- Make 200 a year of the piece that holds a prosthetic fingertip and turns it as the finger curls.
- Datum: hinge F at (0, 0), X toward the tip, Y out of the finger's back. The control link's hinge G is at (-2.0, 8.6).
- Both hinges turn on neighbours' pins, in pressed bronze bushes of 4.53 mm outside diameter, made for a piece 3.8 mm thick.
- The hollow nylon fingertip points 28° below X. Its rear face is 4.4 mm from F along that line, and it can take in a support 8 mm deep.
- One M2 screw, across the finger, must hold the tip, so that a worn one is changed in a minute.
- The tip's pad bears 14 N with the finger open and up to 28 N as it curls, 11.5 mm ahead of the rear face.
- Sweat and washing.

Two parallel hinges and a support for the tip all fit in one plane, so this is a flat piece of 304, laser-cut, ground to 3.8 mm and reamed. The steel needs no coating.

Eyes of 3.2 mm radius round the 4.5 mm bores are joined by a 4 mm deep web. From F a tang runs out at 28°, 4 mm deep, and 8 mm into the fingertip. At F the moment is at most 28 × 15.9 = 445 N mm, and 445 / 10.1 = 44 MPa, so strength doesn't set the tang's depth. The screw does: an M2 thread through the 4 mm side leaves 1 mm of steel above and below.

The thread is 5 mm inside the tip's rear face. With the thread in steel, the nylon tip can be taken off many times without wearing its fixing.

The part in CadQuery (millimetres):

```python
"""Tip carrier."""

import math
import cadquery as cq

BAR_T = 3.8
EYE_R = 3.2
BLEND_R = 1.8
EDGE_R = 0.4
LEAD_IN = 0.3
EYE_BORE = 4.5
SMALL_M = 2.0
F, G = cq.Vector(106.8, -29.4), cq.Vector(104.8, -20.8)
CARRIER_Z = -BAR_T / 2  # the lower face of the link
TIP_TILT = 28
TIP_BACK = 4.4
TANG_H = 4
TANG_L = 8
TANG_SCREW_X = 5


def polar(r, degrees):
    return cq.Vector(r * math.cos(math.radians(degrees)), r * math.sin(math.radians(degrees)))


def level(origin, z, along):
    """The sketch plane at z with that origin, its x axis along that direction."""
    return cq.Plane(origin=origin + cq.Vector(0, 0, z), xDir=along, normal=(0, 0, 1))


EYE_G = G - F
SPAN = EYE_G.Length
TANG_SCREW = polar(TIP_BACK + TANG_SCREW_X, -TIP_TILT)

# the tip's tang, with the eye at F
tang = (
    cq.Workplane(level(cq.Vector(0, 0, 0), CARRIER_Z, polar(1, -TIP_TILT)))
    .moveTo((TIP_BACK + TANG_L) / 2, 0)
    .rect(TIP_BACK + TANG_L, TANG_H)
    .extrude(BAR_T)
    .edges("|Z")
    .fillet(0.8)
    .moveTo(0, 0)
    .circle(EYE_R)
    .extrude(BAR_T)
)

# the bar between the hinges, with the eye at G
bar = (
    cq.Workplane(level(EYE_G, CARRIER_Z, F - G))
    .circle(EYE_R)
    .extrude(BAR_T)
    .moveTo(SPAN / 2, 0)
    .rect(SPAN, TANG_H)
    .extrude(BAR_T)
)

# inside corners blended, then the outer edges rounded
carrier = (
    tang.union(bar)
    .edges("|Z")
    .filter(lambda e: e.Center().x < EYE_R)
    .fillet(BLEND_R)
    .faces("|Z")
    .edges()
    .fillet(EDGE_R)
)

# the reamed eyes and the tang's screw hole
carrier = (
    carrier.copyWorkplane(cq.Workplane("XY", origin=(0, 0, CARRIER_Z + BAR_T)))
    .pushPoints([(0, 0), (EYE_G.x, EYE_G.y)])
    .hole(EYE_BORE)
    .pushPoints([(TANG_SCREW.x, TANG_SCREW.y)])
    .hole(SMALL_M)
)

# the lead-in at each mouth: F from above, G from below
result = carrier.edges(
    cq.selectors.NearestToPointSelector((0, 0, CARRIER_Z + BAR_T))
    + cq.selectors.NearestToPointSelector((EYE_G.x, EYE_G.y, CARRIER_Z))
).chamfer(LEAD_IN)
```
